A hold-down bar slides in an open groove across a steel arch on a balancing machine. This part closes the groove and gives the clamp lever its thread.

- Datum: the clamp point, on the groove's centre line and halfway up the arch's crown.
- The crown's face is flat, 36 mm high and at least 76 mm wide to either side of the datum.
- The groove is 32.2 mm wide and 12.1 mm deep. The bar in it is 12 mm thick, with a track 2 mm deep for the lever's tip.
- The lever has an M8 stud 14 mm long and is worked by hand at each change of rotor.
- Clamped, the bar must resist 500 N along the groove by friction at the tip and at the groove's floor. At a coefficient of 0.15 that takes 500/(2 x 0.15) = 1670 N from the stud.
- 240 pieces a year; dry and dusty surroundings.

Clamping pushes this cap away from the arch, so it works as a short beam between its screws.

- **Size:** 84 x 30 x 10 mm, milled from S235 flat bar and blackened. The two M6 screws are 62 mm apart, on solid metal beside the groove.
- **Thickness:** 1670 N in the middle gives 835 N x 31 mm = 25.9 N m. Beside the 8 mm thread 22 mm of width remains, so the stress is 25,900/(22 x 10²/6) = 71 N/mm². At 5 mm thick it would be four times that, above the 235 N/mm² yield point.
- **Upper limit:** the 14 mm stud must pass the cap, 0.1 mm of play and the 2 mm track. With 10 mm of cap, 1.9 mm remains between lever and cap, so the lever tightens on the bar and not on the cap.
- **Screw heads:** counterbores 11 mm wide and 6 mm deep take them almost flush.

The part in CadQuery (millimetres):

```python
"""Bar cap."""

import cadquery as cq

CAP_L, CAP_H, CAP_T, CAP_SCREW_Y, CAP_SINK = 84, 30, 10, 31, 6

cap = (
    cq.Workplane("YZ")
    .rect(CAP_L, CAP_H)
    .extrude(CAP_T)
    .edges("|X")
    .fillet(4)
)
cap = (
    cap.cut(cq.Workplane("YZ").circle(8 / 2).extrude(CAP_T))
    .copyWorkplane(cq.Workplane("YZ", origin=(CAP_T, 0, 0)))
    .pushPoints([(-CAP_SCREW_Y, 0), (CAP_SCREW_Y, 0)])
    .cboreHole(6.6, 11, CAP_SINK)
)

result = cap
```
